One of these closes each end of a pump motor's housing in a pool robot, lets the turning shaft out and keeps 2 m of water from getting in. Distances run outward from the housing's end face. That face is flat from 27.2 to 33 mm radius, round a 54.4 mm bore, with four M3 screws on 34.5 mm radius. The shaft is 5 mm thick up to 18 mm, turns at 2,100 rpm both ways, and carries a propeller from 24 mm on. Loose leads lie round the shaft inside, down to a board at −17 mm. A guard ring is screwed on at 35.5 mm radius with three 2.9 mm screws: two opposite at 27 mm, one midway between them at 33 mm, each 45° round from the nearest M3 screws. Water must flow in freely between cap and propeller. The water presses inward with about 50 N. 40,000 a year.

The shaft is the likeliest leak, so it gets two 5 × 15 × 6 mm lip seals in a row with room for grease between them. Their seat ends at 13 mm, and they run wholly on the 5 mm part of the shaft. The end face gets a 55 × 2 mm O-ring in a groove 1.6 mm deep, which squeezes it by 20 percent.

Both seals depend on centring. The spigot has 0.25 mm of play in radius, and six small crush ribs take it up. Glass-filled PBT keeps these sizes in water, and moulding forms seat, groove and posts together.

Inside, a sleeve round the shaft reaches to −16 mm and keeps the leads off it. Outside, the crown narrows to 11.5 mm radius and leaves 11 mm in front of the propeller for the inflow. Three posts carry the guard. They are cored from behind, outside the O-ring, so that they don't sink and can't leak.

The model, in build123d:

```python
"""Pod cap. z runs outward along the shaft from the housing's middle; the housing's end face, the brief's zero, lies at z = 56."""

import math
from functools import cache
from build123d import *

DRAFT = 0.75
POD_HALF = 56
FLANGE = 3.5
BOLT_R = 34.5
POST_R = 35.5
POD_BORE = 54.4
SHROUD_AT, SEAL_AT, SEAL_D, SEAL_W, O_RING = 40, 56.5, 15, 6, (55, 2)  # for two 5 x 15 x 6 lip seals and a 55 x 2 O-ring
POSTS = ((-POST_R, 0, 83), (POST_R, 0, 83), (0, -POST_R, 89))
CUT = Mode.SUBTRACT


def tan(degrees):
    return math.tan(math.radians(degrees))


def polar(radius, degrees):
    return radius * math.cos(math.radians(degrees)), radius * math.sin(math.radians(degrees))


def outline(*corners):
    """A face on XY through corners (x, y) or (x, y, radius)."""
    points, edges, ends = [Vector(*c[:2]) for c in corners], [], []
    for k, here in enumerate(points):
        radius = corners[k][2] if len(corners[k]) > 2 else 0
        back, on = (points[k - 1] - here).normalized(), (points[(k + 1) % len(points)] - here).normalized()
        half = math.radians(back.get_angle(on)) / 2
        reach = radius / math.tan(half)
        ends.append((here + back * reach, here + on * reach))
        if radius:
            middle = here + (back + on).normalized() * (radius / math.sin(half) - radius)
            edges.append(Edge.make_three_point_arc(ends[k][0], middle, ends[k][1]))
    edges += [Edge.make_line(ends[k - 1][1], ends[k][0]) for k in range(len(points)) if (ends[k - 1][1] - ends[k][0]).length > 1e-6]
    face = Face(Wire(edges))
    return face if face.normal_at().Z > 0 else -face


def drafted(face, z0, z1, draft=DRAFT):
    """The outline at z0, narrowing by the draft on its way up or down to z1."""
    solid = Solid.extrude_taper(face, (0, 0, abs(z1 - z0)), draft) if draft else Solid.extrude(face, (0, 0, abs(z1 - z0)))
    return Pos(0, 0, z0) * (solid if (z1 - z0) * solid.center().Z > 0 else solid.mirror(Plane.XY))


def post(x, y, z0, z1, d, draft=DRAFT):
    """A round boss or core pin, d across at z0 and narrowing toward z1; a negative draft widens it."""
    plane, height = Plane((x, y, z0), (1, 0, 0), (0, 0, z1 - z0)), abs(z1 - z0)
    return Solid.make_cone(d / 2, d / 2 - height * tan(draft), height, plane) if draft else Solid.make_cylinder(d / 2, height, plane)


def pilot(x, y, z0, z1, screw):
    """The cored hole for a tapping screw of that size, with its mouth at z0."""
    return post(x, y, z0, z1, 0.82 * screw, 0.6)


def profile(*corners):
    """The section of a body of revolution about z, from corners (r, z)."""
    return Plane.XZ * outline(*corners)


BOLTS = [polar(BOLT_R, 45 + 90 * k) for k in range(4)]


def flange_plan():
    return outline(*((*polar(r, 45 * k), c) for k, (r, c) in enumerate([(33.5, 30), (40.6, 6)] * 4)))


@cache
def make_pod_cap():
    """Holds two lip seals with grease between them, and shrouds the shaft from the leads; its posts carry the comb guard."""
    face, top, spigot, crown, seat = POD_HALF, POD_HALF + FLANGE, POD_BORE / 2 - 0.25, SEAL_AT + 2 * SEAL_W + 0.5, SEAL_D / 2
    with BuildPart() as cap:
        add(drafted(flange_plan(), face, top, 1))
        add([drafted(outline((0, -4.2), (POST_R + 4.2, -4.2, 4), (POST_R + 4.2, 4.2, 4), (0, 4.2)), face, top, 1).rotate(Axis.Z, a) for a in (0, 180, 270)])
        add([post(x, y, z, top, 6.8, -0.6) for x, y, z in POSTS])
        revolve(profile((0, face - 3), (spigot - 0.6, face - 3), (spigot, face - 2.4), (spigot, top), (25, top), (22, top + 5, 5), (11.5, crown, 2), (0, crown)))
        revolve(profile((0, face - 4), (spigot - 2.3, face - 4), (spigot - 2.5, face + 1.2), (22.6, top - 0.5), (20.4, top + 3, 3), (10.4, crown - 2.7), (10.1, SEAL_AT - 2), (0, SEAL_AT - 2)), mode=CUT)
        add(post(0, 0, SEAL_AT - 2, SHROUD_AT, 10.2))
        # Crush ribs centre the spigot, and with it the seals on the shaft
        add([post(*polar(POD_BORE / 2 - 0.57, 30 + 60 * k), face, face - 2.2, 1.2, 3) for k in range(6)])
        revolve(profile((0, SHROUD_AT), (3.9, SHROUD_AT), (3.3, SHROUD_AT + 1), (3.1, SEAL_AT), (seat - 0.08, SEAL_AT), (seat + 0.03, crown - 0.5), (seat + 0.5, crown), (0, crown)), mode=CUT)
        bore, cord = O_RING[0] / 2, O_RING[1]
        revolve(profile((bore, face), (bore + 1.25 * cord, face), (bore + 1.25 * cord, face + 0.8 * cord), (bore, face + 0.8 * cord)), mode=CUT)
        add([post(x, y, face, top + 1, 3.4, 0) for x, y in BOLTS], mode=CUT)
        for x, y, z in POSTS:
            add([pilot(x, y, z, z - 9, 2.9), post(x, y, face, z - 10.5, 3.6, 0.6)], mode=CUT)
    return cap.part


result = make_pod_cap()
```
